A row of graphite blocks and plate ears, up to 272.5 mm long, is clamped by two 8 mm rods with 375 N in all. When the furnace heats up, the row warms ahead of its rods and grows about 0.1 mm more than they do. One member of the row must take this up elastically while still carrying current.

It sits between two ears 24.5 mm apart, each 40 mm long and 32 mm high. The rods pass 9 mm from one long edge of the ears, 10 mm either side of the middle. A fitter may tighten the nuts to twice their torque, and that must not break it. Conditions are 480 °C, vacuum, ammonia, silane and a hydrofluoric acid strip, with no metal allowed. Four go into each product, 2,400 a year.

A separate spring is out, since metal is barred, so the block itself has to bend. I mill it from graphite, 40 × 32 × 24.5 mm, drill it for the rods and grind it to width. Then I slit it at half width from the edge beside the rods.

The slit is 0.4 mm wide and ends in a 4 mm round hole, which eases the stress at its root. A 7 mm web is left. The rods pull 19.5 mm from the web's middle, so 375 N × 19.5 / 327 mm³ gives 22 MPa in bending, against the graphite's 58 MPa. I estimate that the leaves close by 0.13 mm at the rods at this load, and by 0.13 × 28.5 / 19.5 = 0.19 mm at the slit's mouth; that needs a test. While the row heats, they close 0.1 mm further at the rods, which raises the bending to 22 × 0.23 / 0.13 = 39 MPa.

At about twice the torque the leaves should meet, and further tightening hardly bends the web any more. Current still passes through the web, 7 × 40 mm.

The part in CadQuery (millimetres):

```python
"""Expansion block. Its leaves yield while the row heats or cools ahead of its rods. Overtightened, they meet before the web breaks."""

import cadquery as cq

PLATE_T = 2.5
GAP = 11
BLOCK_L, BLOCK_H, BLOCK_W = 40, 32, 2 * GAP + PLATE_T
ROD_EDGE, END_ROD_PITCH = 9, 20
SLIT_W, SLIT_DEPTH, SLIT_END_D = 0.4, 23, 4  # the slit shuts at twice the nuts' torque
END_HOLE = 8.4
BLOCK_HOLES = [(side * END_ROD_PITCH / 2, ROD_EDGE) for side in (-1, 1)]


def block():
    """x along the ears, y from the edge next to the rods, z along the rods."""
    return (
        cq.Workplane("XY")
        .box(BLOCK_L, BLOCK_H, BLOCK_W, centered=(True, False, True))
        .faces(">Z")
        .workplane(origin=(0, 0, 0))
        .pushPoints(BLOCK_HOLES)
        .hole(END_HOLE)
    )


slit = (
    cq.Workplane("YZ")
    .rect(SLIT_DEPTH, SLIT_W, centered=(False, True))
    .extrude(BLOCK_L / 2, both=True)
    .moveTo(SLIT_DEPTH, 0)
    .circle(SLIT_END_D / 2)
    .extrude(BLOCK_L / 2, both=True)
)

result = block().cut(slit)
```
